This is the body of a servo motor, between a front flange and a rear shield. Heights z run rearward from the motor's mounting face.

- It fills z = 18 to 179.
- A steel stator stack, 92.18 mm across, sits at z = 38 to 148. It must stay tight at 125 °C against 38 N m and pass its heat on. A 3 mm square key on it, 30° from the X axis, reaches radius 46.7.
- The stack enters from the rear. An 89 mm insulator leads it.
- Live wire ends reach radius 44.5 from z = 151 on; keep 3 mm from them.
- Each end takes a 94.96 mm spigot, 7 long, with an O-ring.
- M4 screws enter at (±45, ±29) at both ends, and at (±29, ±45) in front only.
- Outside: 100 mm square. M8 bolts with 13 mm heads go in from behind along the diagonals, 57.5 from the axis. Their washers end up in front of z = 18.

We need 5,000 a year, for splashed machines.

The section is the same from end to end, so I extrude it in 6063-T6 and saw it to 161 mm. A casting would need draft, which the 4 mm wall can't spare.

The bore is turned to 92, so the stack is a shrink fit of 0.18 mm. Of that, 0.07 is left at 125 °C. Cold, the wall carries at most 0.18/92 x 70,000 = 137 MPa on average. A 90 mm shoulder at z = 38 stops the stack and lets the insulator through.

Both ends are bored to 95 for the spigots. The rear recess runs on almost to the stack, which keeps the wall 3 mm from the wire ends.

The key's groove stays as extruded. Its floor is at radius 47, inside the 47.5 of the recesses, so the O-rings seal on unbroken bores.

The corners are relieved to 50.2 from the axis, 0.8 clear of the bolts' heads as they go in. The M4 threads are 12 deep.

CAD program (build123d, mm):

```python
"""Housing."""

from math import cos, radians, sin, tan
from build123d import *

FRAME = 100
HALF = FRAME / 2
FRONT_SEAM = 18
REAR_SEAM = 179
RELIEF_EDGE, RELIEF_WALL, RELIEF_FOOT = 34, 32.3, 38.7  # the corner relief clears the mounting bolts
LOBE_R, RELIEF_R = 3, 5
SCREW_NEAR, SCREW_FAR = 29, 45
SPIGOT_D = 95
BREAK = 0.5
BODY_TAP = 12
TAP_DRILL = {3: 2.5, 4: 3.3, 5: 4.2, 6: 5}
PITCH = {3: 0.5, 4: 0.7, 5: 0.8, 6: 1}
DRILL_POINT = 140
EXTRUDED_D, SHOULDER_D, STATOR_D, RECESS_L, STATOR_LEAD_IN = 88, 90, 92, 8, 2.5
SHEET, SHEETS = 0.5, 220  # with their bonding varnish
STACK = SHEET * SHEETS
STACK_Z = 38
STACK_END = STACK_Z + STACK
TEETH = 12
TOOTH_PITCH = 360 / TEETH
STACK_KEY = 3
NOTCH_R = 0.3
STATOR_KEY_AT, STATOR_KEY_ANGLE, KEY_GROOVE_W = 43.7, TOOTH_PITCH, 3.3
KEY_GROOVE_PLAY = 0.3  # over the key, as the groove stays as extruded; its floor lies inside the recesses that the O-rings seal on


def polar(r, angle):
    return r * cos(radians(angle)), r * sin(radians(angle))


def turned(point, angle):
    (c, s), (x, y, *rest) = polar(1, angle), point
    return (x * c - y * s, x * s + y * c, *rest)


def four(x, y):
    return [(x, y), (-x, y), (-x, -y), (x, -y)]


def all_quarters(corners):
    """An outline, anticlockwise, from its corners (x, y, radius) in the first quarter."""
    return [(x * u, y * v, r) for u, v in four(1, 1) for x, y, r in corners[::u * v]]


REAR_SCREWS = four(SCREW_FAR, SCREW_NEAR)
FRONT_SCREWS = REAR_SCREWS + four(SCREW_NEAR, SCREW_FAR)
RELIEF = [(HALF, RELIEF_EDGE, LOBE_R), (RELIEF_FOOT, RELIEF_WALL, RELIEF_R), (RELIEF_WALL, RELIEF_FOOT, RELIEF_R), (RELIEF_EDGE, HALF, LOBE_R)]
BODY_OUTLINE = all_quarters(RELIEF)


def rounded_polygon(corners):
    """A face from corners (x, y) or (x, y, radius)."""
    with BuildSketch(mode=Mode.PRIVATE) as sketch:
        with BuildLine():
            Polyline(*[c[:2] for c in corners], close=True)
        make_face()
        for x, y, radius in (c for c in corners if len(c) == 3):
            fillet(sketch.vertices().sort_by_distance((x, y, 0))[0], radius)
    face = sketch.sketch.face()
    return face if face.normal_at().Z > 0 else -face


def section(contour):
    """A turned contour as a face to revolve about Z."""
    return Plane.XZ * rounded_polygon(contour)


def lean(height, draft):
    return height * tan(radians(draft))


def drilled_depth(d, depth):
    return depth + 2 * PITCH[d]


def tapped_hole(d, depth):
    """A blind thread below Z = 0, and its tap drill's hole."""
    core, floor = TAP_DRILL[d] / 2, -drilled_depth(d, depth)
    with BuildPart(mode=Mode.PRIVATE) as hole:
        revolve(section([(0, 0), (d / 2, 0), (d / 2, -depth), (core, -depth), (core, floor), (0, floor - lean(core, 90 - DRILL_POINT / 2))]), Axis.Z)
    return hole.part


RECESS_R = SPIGOT_D / 2
HOUSING_REAR = [(RECESS_R + BREAK, REAR_SEAM), (RECESS_R, REAR_SEAM - 2 * BREAK), (RECESS_R, STACK_END + STATOR_LEAD_IN), (STATOR_D / 2, STACK_END),
                (STATOR_D / 2, STACK_Z), (SHOULDER_D / 2, STACK_Z)]
HOUSING_FRONT = [(RECESS_R + BREAK, FRONT_SEAM), (RECESS_R, FRONT_SEAM + 2 * BREAK), (RECESS_R, FRONT_SEAM + RECESS_L), (SHOULDER_D / 2, FRONT_SEAM + RECESS_L)]


def key_slot(start, end, width, angle):
    """The corners of a slot that runs along a radius from start to its rounded floor at end."""
    return [turned(corner, angle) for corner in ((start, -width / 2), (end, -width / 2, NOTCH_R), (end, width / 2, NOTCH_R), (start, width / 2))]


def extruded_section():
    """The groove in the bore is for the stator's key."""
    with BuildSketch(mode=Mode.PRIVATE) as profile:
        add(rounded_polygon(BODY_OUTLINE))
        Circle(EXTRUDED_D / 2, mode=Mode.SUBTRACT)
        add(rounded_polygon(key_slot(EXTRUDED_D / 2 - 1, STATOR_KEY_AT + STACK_KEY + KEY_GROOVE_PLAY, KEY_GROOVE_W, STATOR_KEY_ANGLE)), mode=Mode.SUBTRACT)
    return profile.sketch.face()


with BuildPart() as housing:
    extrude(Plane.XY.offset(FRONT_SEAM) * extruded_section(), REAR_SEAM - FRONT_SEAM, dir=(0, 0, 1))
    # Bores and threads
    revolve(section([(0, REAR_SEAM), *HOUSING_REAR, *HOUSING_FRONT[::-1], (0, FRONT_SEAM)]), Axis.Z, mode=Mode.SUBTRACT)
    with Locations(*[Location((x, y, FRONT_SEAM), (180, 0, 0)) for x, y in FRONT_SCREWS], *[Location((x, y, REAR_SEAM)) for x, y in REAR_SCREWS]):
        add(tapped_hole(4, BODY_TAP), mode=Mode.SUBTRACT)

result = housing.part
```
